This is the frame of a hand-held pipe bender. Datum: pivot axis Z, centre line X, swinging arm's mid-plane z = 0.

- Pivot bolt: 13 mm shank, 77.5 mm long; 18 mm hexagon head; 24 mm washer under the nut. It clamps a 60.85 mm stack between z = −38 and +23.
- Two formers on the bolt have flat heels at x = −16.7 (above z = 10) and x = −12.7 (below z = −20), which must not turn.
- Arm: eye radius 16.5 mm. Its lug, 25.6 mm wide at z = −13.8 to −19.5, stops about 90° either side of X.
- Locator: 10.3 mm fork, 17 mm thick, centred at x = −30. Its M8 bolt lies along X at y = −3, z = 0. It swings 20° each way.
- Handle: 24.56 mm h7 seat; axis through (−25, −23, −72), −47.2° from X.
- Loads: 9 kN on the pivot at z = −24; 4.15 kN on the locator; 300 N on the handle, 490 mm out.
- Damp sites; 5,000 a year.

The frame must join two pivot supports, a locator mount and a handle socket that lies in another plane. One ductile iron sand casting does this without joints, and a core forms the throat.

- The throat is milled to 61 mm, so the 60.85 mm stack slides in and the nut can close the rest.
- The ears have a 17 mm radius. The near one keeps 7.5 mm under the bolt head's spot face; the far one is 10 mm thick with its nut pad.
- Milled seats at x = −17 and −13 leave the former heels 0.3 mm of play. The lower seat also stops the arm's lug.
- Between the seats the spine narrows to a 10 mm tongue for the fork. The opening is 32 mm high, and its edges stop the locator at 20°.
- The socket is 58 mm long with a 6.75 mm wall. The handle loads it with 300 N x 474 mm = 142 N m.
- Sand casting asks for 1° of draft, rounded corners and 1.5 mm of stock in the throat.

CAD program (FreeCAD, mm):

```python
"""Bracket."""

import FreeCAD as App
import Part
from FreeCAD import Vector
from math import asin, atan2, cos, degrees, hypot, radians, sin, tan

SMALL = dict(level=20, seat_x=-17, front=3)
LARGE = dict(level=-24, seat_x=-13, back=-14)
PIVOT_BORE = 13.1
EAR_R, EAR_T, BACK_X, SIDE_Y, NOTCH_X = 17, 9, -36, -27, -23
HORN, HORN_R, SAND_DRAFT, SAND_STOCK = (-16, -41), 3.5, 1, 1.5
TONGUE_X, TONGUE_T, TONGUE_H = -30, 10, 32  # for the locator's fork
SPOT_D, SPOT_DEPTH, NUT_PAD_D, NUT_PAD_H = 21, 1.5, 26, 1  # seats for the pivot bolt's head and the nut's washer
THROAT_TOP, THROAT_BOTTOM = SMALL["level"] + SMALL["front"], LARGE["level"] + LARGE["back"]
TOP, BOTTOM = THROAT_TOP + EAR_T, THROAT_BOTTOM - EAR_T - NUT_PAD_H
SOCKET_D = 38
SOCKET_L = 58
SOCKET_BORE = 24.5
SOCKET_BACK, SOCKET_OFFSET, SOCKET_Z, FIXED_ANGLE = -42, -34, -72, -47.2
KNEE_X, KNEE_Y, NECK_SLANT = -16, -13, 139  # the neck's inner side follows the socket
BOLT_Y = -3
BOLT_D = 8
X_AXIS, Z_AXIS = Vector(1, 0, 0), Vector(0, 0, 1)
SOCKET = App.Placement(Vector(), App.Rotation(Z_AXIS, FIXED_ANGLE)) * App.Placement(
    Vector(SOCKET_BACK, SOCKET_OFFSET, SOCKET_Z), App.Rotation(Vector(1, 1, 1), 120))


def polar(radius, angle):
    return radius * cos(radians(angle)), radius * sin(radians(angle))


def outline(*corners, through=None):
    """A polygon through corners (x, y, radius), closed by an arc if given a point to pass through."""
    points = [Vector(x, y, 0) for x, y, _ in corners]
    bends = []
    for i, (_, _, radius) in enumerate(corners):
        corner = points[i]
        if not radius:
            bends.append((corner,))
            continue
        back = (points[i - 1] - corner).normalize()
        ahead = (points[(i + 1) % len(points)] - corner).normalize()
        half = back.getAngle(ahead) / 2
        reach = radius / tan(half)
        middle = (back + ahead).normalize() * (radius / sin(half) - radius)
        bends.append((corner + back * reach, corner + middle, corner + ahead * reach))
    edges = []
    for bend, following in zip(bends, bends[1:] + bends[:1]):
        if len(bend) == 3:
            edges.append(Part.Arc(*bend).toShape())
        edges.append(Part.makeLine(bend[-1], following[0]))
    if through:
        edges[-1] = Part.Arc(points[-1], Vector(through[0], through[1], 0), points[0]).toShape()
    return Part.Wire(edges)


def drafted(profile, depth, draft):
    """A solid that widens downwards from a smooth, counterclockwise profile."""
    spread = depth * tan(radians(draft))
    sides, foot = [], []
    for edge in profile.Edges:
        first, last = edge.FirstParameter, edge.LastParameter
        params = (first, (first + last) / 2, last)
        upper = [edge.valueAt(t) for t in params]
        lower = [p + edge.tangentAt(t).cross(Z_AXIS) * spread - Z_AXIS * depth for p, t in zip(upper, params)]
        if isinstance(edge.Curve, Part.Circle):
            slope = Part.makeLine(upper[0], lower[0])
            sides.append(slope.revolve(edge.Curve.Center, edge.Curve.Axis, degrees(last - first)))
            foot.append(Part.Arc(*lower).toShape())
        else:
            sides.append(Part.Face(Part.makePolygon([upper[0], upper[2], lower[2], lower[0], upper[0]])))
            foot.append(Part.makeLine(lower[0], lower[2]))
    return Part.Solid(Part.Shell([Part.Face(profile), Part.Face(Part.Wire(foot))] + sides))


def round_top(shape, radius):
    top = max(shape.Faces, key=lambda face: face.CenterOfMass.z)
    return shape.makeFillet(radius, top.Edges)


def nearest_edge(shape, point):
    return min(shape.Edges, key=lambda edge: (edge.CenterOfMass - point).Length)


def bracket_casting():
    under = BOTTOM + NUT_PAD_H
    horn_tangent = polar(EAR_R, degrees(atan2(HORN[1], HORN[0]) - asin(EAR_R / hypot(*HORN))) + 90)
    back = [(0, EAR_R, 0), (BACK_X, EAR_R, 2), (BACK_X, SIDE_Y, 2)]
    profile = outline(*back, (NOTCH_X, SIDE_Y, 3), (*HORN, HORN_R), (*horn_tangent, 0), through=(EAR_R, 0))
    casting = drafted(profile, TOP - SOCKET_Z, SAND_DRAFT).translated(Vector(0, 0, TOP))
    casting = round_top(casting, 1.8)

    # the throat between the ears
    roof, floor = THROAT_TOP - SAND_STOCK, THROAT_BOTTOM + SAND_STOCK
    near, far = SMALL["seat_x"] + SAND_STOCK, LARGE["seat_x"] + SAND_STOCK
    tongue, half = TONGUE_X + TONGUE_T / 2 + SAND_STOCK, TONGUE_H / 2 - SAND_STOCK
    profile = outline((2 * EAR_R, roof, 0), (near, roof, 3), (near, half, 2), (tongue, half, 3),
                      (tongue, -half, 3), (far, -half, 2), (far, floor, 3), (2 * EAR_R, floor, 0))
    throat = Part.Face(profile.rotated(Vector(), X_AXIS, 90)).extrude(Vector(0, 4 * SIDE_Y, 0))
    casting = casting.cut(throat.translated(Vector(0, -2 * SIDE_Y, 0)))

    # only the near ear has the horn
    side = [(SIDE_Y - (TOP - z) * tan(radians(SAND_DRAFT)), z) for z in (SOCKET_Z, THROAT_TOP)]
    beside_x = (BACK_X + NOTCH_X) / 2
    corners = [*side, (2 * SIDE_Y, THROAT_TOP), (2 * SIDE_Y, SOCKET_Z), side[0]]
    beside = Part.Face(Part.makePolygon([Vector(beside_x, y, z) for y, z in corners]))
    casting = casting.cut(beside.extrude(Vector(-2 * BACK_X, 0, 0))).removeSplitter()

    # room for the nut under the far ear
    dx, dy = polar(SOCKET_L, NECK_SLANT)
    behind = KNEE_X + dx, KNEE_Y + dy
    profile = outline((KNEE_X, 2 * SIDE_Y, 0), (2 * EAR_R, 2 * SIDE_Y, 0), (2 * EAR_R, behind[1], 0),
                      (*behind, 0), (KNEE_X, KNEE_Y, 8))
    bay = Part.Face(profile).extrude(Vector(0, 0, under - SOCKET_Z)).translated(Vector(0, 0, SOCKET_Z))
    casting = casting.cut(round_top(bay, 2)).removeSplitter()

    # the neck's two sharp corners, and the far ear's lower rim that runs on from them
    middle = (SOCKET_Z + under) / 2
    back_y = KNEE_Y + (BACK_X - KNEE_X) * tan(radians(NECK_SLANT))
    corners = [nearest_edge(casting, Vector(KNEE_X, SIDE_Y, middle)),
               nearest_edge(casting, Vector(BACK_X, back_y, middle))]
    casting = casting.makeFillet(3, corners)

    # pad for the nut
    pad = Part.makeCylinder(NUT_PAD_D / 2, NUT_PAD_H + SAND_STOCK, Vector(0, 0, under), Vector(0, 0, -1))
    casting = casting.fuse(pad)

    # handle socket
    profile = outline((0, 0, 0), (SOCKET_D / 2, 1, 2), (SOCKET_D / 2, SOCKET_L - 1, 2), (0, SOCKET_L, 0))
    socket = Part.Face(profile.rotated(Vector(), X_AXIS, 90)).revolve(Vector(), Z_AXIS, 360)
    socket.Placement = SOCKET * socket.Placement
    casting = casting.fuse(socket).removeSplitter()

    # where the neck meets the socket
    def at_neck_foot(edge):
        box = edge.optimalBoundingBox()
        return box.ZMin > SOCKET_Z + 1 and box.ZMax < SOCKET_Z + SOCKET_D / 2 + 1

    return casting.makeFillet(2, [edge for edge in casting.Edges if at_neck_foot(edge)])


throat = Part.Face(Part.makePolygon([Vector(x, -2 * SIDE_Y, z) for x, z in [
    (2 * EAR_R, THROAT_TOP),
    (SMALL["seat_x"], THROAT_TOP),
    (SMALL["seat_x"], TONGUE_H / 2),
    (TONGUE_X + TONGUE_T / 2, TONGUE_H / 2),
    (TONGUE_X + TONGUE_T / 2, -TONGUE_H / 2),
    (LARGE["seat_x"], -TONGUE_H / 2),
    (LARGE["seat_x"], THROAT_BOTTOM),
    (2 * EAR_R, THROAT_BOTTOM),
    (2 * EAR_R, THROAT_TOP),
]])).extrude(Vector(0, 4 * SIDE_Y, 0))
tongue_back = Part.makeBox(TONGUE_T, -4 * SIDE_Y, TONGUE_H,
                           Vector(TONGUE_X - 1.5 * TONGUE_T, 2 * SIDE_Y, -TONGUE_H / 2))
nut_face = Part.makeCylinder(NUT_PAD_D / 2 + 1, SAND_STOCK, Vector(0, 0, BOTTOM), Vector(0, 0, -1))
pivot_bore = Part.makeCylinder(PIVOT_BORE / 2, TOP - SOCKET_Z, Vector(0, 0, SOCKET_Z))
pivot_spot = Part.makeCylinder(SPOT_D / 2, SPOT_DEPTH, Vector(0, 0, TOP - SPOT_DEPTH))
bolt_hole = Part.makeCylinder(BOLT_D / 2, -2 * BACK_X, Vector(0, BOLT_Y, 0), Vector(-1, 0, 0))
socket_bore = Part.makeCylinder(SOCKET_BORE / 2, 3 * SOCKET_L, Vector(0, 0, -1.5 * SOCKET_L))
socket_bore.Placement = SOCKET * socket_bore.Placement

bracket = bracket_casting()
for tool in (throat, tongue_back, nut_face, pivot_bore, pivot_spot, bolt_hole, socket_bore):
    bracket = bracket.cut(tool)

result = bracket.removeSplitter()
Part.show(result)
```
